Short horizontal rail for a robot's goods shelf, 800 a year. It fits between two uprights whose facing sides are 390 mm apart; each has a slot 8.2 mm wide with lips 2.2 mm thick, in line with the rail's axis. A shelf board lies on the inner side. Its edge is 7.6 mm thick and must reach 7.5 mm into the rail, just about at mid-height of a 30 mm frame. One of the two rails also carries an emergency stop box under it by two M5 screws, whose places along the rail may shift; the box stands against one upright and covers the last 110 mm of the rail's underside. Goods load the rail with about 225 N, and someone may lean on the box with 250 N, part of which an upright takes. Top and outer side are in view and get wiped down, so no openings there. The shelf must come apart with a hex key.

Both the board and the sliding M5 screws want a slot, on the inner side and underneath. I saw the rail from 30 mm aluminium profile with just those two slots; top and outside are closed, with a 3 mm radius between them. It is 390 mm long, and 225 N spread over that span bends it with only 11 N m.

Corner brackets would stand in the way of the board, so each end gets a bought concealed connector. Its 7 mm anchor lies in the profile's 7.3 mm bore and hooks behind the upright's lips. A 12 mm barrel crosses it, 18 mm from the end, and a set screw in the barrel draws the joint tight.

The barrel's hole is drilled from below, through the slot, and stops 23 mm deep. The top face stays whole, and the hex key goes in from underneath. At one end of the rail with the stop box, a closed box top would cover the set screw, so I ask the box's designer for an 8 mm hole in that top, in line with the slot and 18 mm from the upright. With the box's lid off, the key reaches the set screw through it.

The part in CadQuery (millimetres):

```python
"""End rail. It runs along z, with its middle at the origin; +x is its underside, +y its inner side."""

import math
import cadquery as cq

SIDES = (1, -1)  # one end, then the other
PROFILE = 30
RAIL_R = 3
SLOT, SLOT_LIP, SLOT_WIDE, SLOT_DEEP = 8.2, 2.2, 16.5, 8  # slot 8 of the 30 profile system
RAIL_CORE = (7.3, 11, 5.4)
PROFILE_WALL = 1.8
POST_X = 210
END_RAIL = 2 * POST_X - PROFILE
BARREL_D, BARREL_IN, BARREL_L = 12, 18, 21  # cross barrel of a concealed connector


def tan(degrees):
    return math.tan(math.radians(degrees))


def profile_section(corner, core, length):
    """Two slotted faces, and two closed ones with the rounded corner between them."""
    face, web = PROFILE / 2, 1.3
    lip, floor, (hole, boss, radius) = face - SLOT_LIP, face - SLOT_DEEP, core
    base = cq.Workplane("XY", origin=(0, 0, -length / 2))

    outline = (
        base.rect(PROFILE, PROFILE).extrude(length)
        .edges("|Z and (>X or >Y)").fillet(2)
        .edges("|Z and <X and <Y").fillet(corner)
    )

    inside = PROFILE - 2 * PROFILE_WALL
    half_plane = base.polyline([(-face - web, face), (-face, -face), (face, -face - web)]).close().extrude(length)
    diagonal = base.rect(2 * PROFILE, PROFILE_WALL).extrude(length).rotate((0, 0, 0), (0, 0, 1), 45)
    hollows = (
        base.rect(inside, inside).extrude(length)
        .edges("|Z and <X and <Y").fillet(corner - PROFILE_WALL)
        .intersect(half_plane)
        .cut(diagonal)
        .cut(base.rect(boss, boss).extrude(length).edges("|Z").fillet(radius))
    )

    half = [(face + 1, SLOT / 2), (lip, SLOT / 2), (lip, SLOT_WIDE / 2), (SLOT_WIDE / 2 + web, SLOT_WIDE / 2), (floor, floor - web)]
    slot = base.polyline(half + [(x, -y) for x, y in half[::-1]]).close().extrude(length)

    section = outline.cut(hollows)
    for turn in (0, 90):
        section = section.cut(slot.rotate((0, 0, 0), (0, 0, 1), turn))
    return section.cut(base.circle(hole / 2).extrude(length))


length = END_RAIL

bar, r = profile_section(RAIL_R, RAIL_CORE, length), BARREL_D / 2
bottom = PROFILE / 2 - BARREL_L - 2
for s in SIDES:
    barrel = (
        cq.Workplane("XY", origin=(0, 0, -s * (length / 2 - BARREL_IN)))
        .polyline([(bottom - r * tan(31), 0), (bottom, r), (bottom + PROFILE, r), (bottom + PROFILE, 0)])
        .close()
        .revolve(360, (0, 0, 0), (1, 0, 0))
    )
    bar = bar.cut(barrel)

result = bar
```
